The backrest of a power wheelchair is tilted by one actuator, whose force has to reach two posts with inner faces 433 mm apart; 300 chairs are built a year. Taking the line between the middles of the posts' 48 mm round pads as datum, the actuator's clevis stands at mid-span with its pin 43 mm from that line and its base 28 mm nearer, and it has two M6 threads 27 mm apart along the span. The actuator gives 4.5 kN at its peak, at 38° to the clevis's own axis, so it twists the cross-piece as well as bending it.

The clevis needs a flat seat 15 mm from the axis, so I choose a solid 30 mm square bar of 6061-T6, sawn to 433 mm. Its 42 mm diagonal fits on the 48 mm pads.

Bending at the clevis is 2.25 kN × 203 mm = 457 N m. At the corner beside a screw hole that gives about 166 MPa, against a yield of 240.

The twist is 4.5 kN × 43 mm × sin 38° = 119 N m, half to each post. One screw in the middle can't hold that, so each end has an M8 thread and two 6 mm dowel holes on the diagonal, 27 mm apart. With friction ignored, the worse dowel sees about 115 MPa in shear.

Two 6.6 mm holes run through the bar for the clevis screws, which go in from the far side.

CAD program (OpenSCAD, mm):

```openscad
// Recline bar.

$fn = 96;

PITCH = 1.25;  // M8
CORE = 6.8;    // M8 tapping drill
CLEAR = 6.6;   // M6
BIG_DOWEL = [6, 20];

POST_IN = 216.5;
RECLINE_BAR_W = 30;
RECLINE_DOWELS = [for (s = [-9.5, 9.5]) [s, s]];  // in each end of the bar, beside its M8 screw; they take the actuator's pull and twist
CLEVIS_SCREWS = [-13.5, 13.5];

eps = 0.01;

module bore(d, depth) {
    translate([0, 0, -depth])
        cylinder(d = d, h = depth + eps);
}

// A blind thread, with its core drilled three pitches deeper.
module tapped(m, depth) {
    core = CORE / 2;
    end = -depth - 3 * PITCH;
    rotate_extrude()
        polygon([
            [0, eps], [m / 2, eps], [m / 2, -depth], [core, -depth],
            [core, end], [0, end - 0.6 * core]
        ]);
}

module dowel_hole(dowel) {
    bore(dowel[0], dowel[1] / 2 + 0.5);
}

// A bar along Z, centred, with the same tapped hole in both ends.
module crossbar(width, length, m, depth) {
    difference() {
        cube([width, width, length], center = true);
        for (side = [0, 1])
            mirror([0, 0, side])
                translate([0, 0, length / 2])
                    tapped(m, depth);
    }
}

difference() {
    crossbar(RECLINE_BAR_W, 2 * POST_IN, 8, 15);

    for (side = [0, 1], p = RECLINE_DOWELS)
        mirror([0, 0, side])
            translate([p[0], p[1], POST_IN])
                dowel_hole(BIG_DOWEL);

    for (z = CLEVIS_SCREWS)
        translate([0, RECLINE_BAR_W / 2, z])
            rotate([-90, 0, 0])
                bore(CLEAR, RECLINE_BAR_W + eps);
}
```
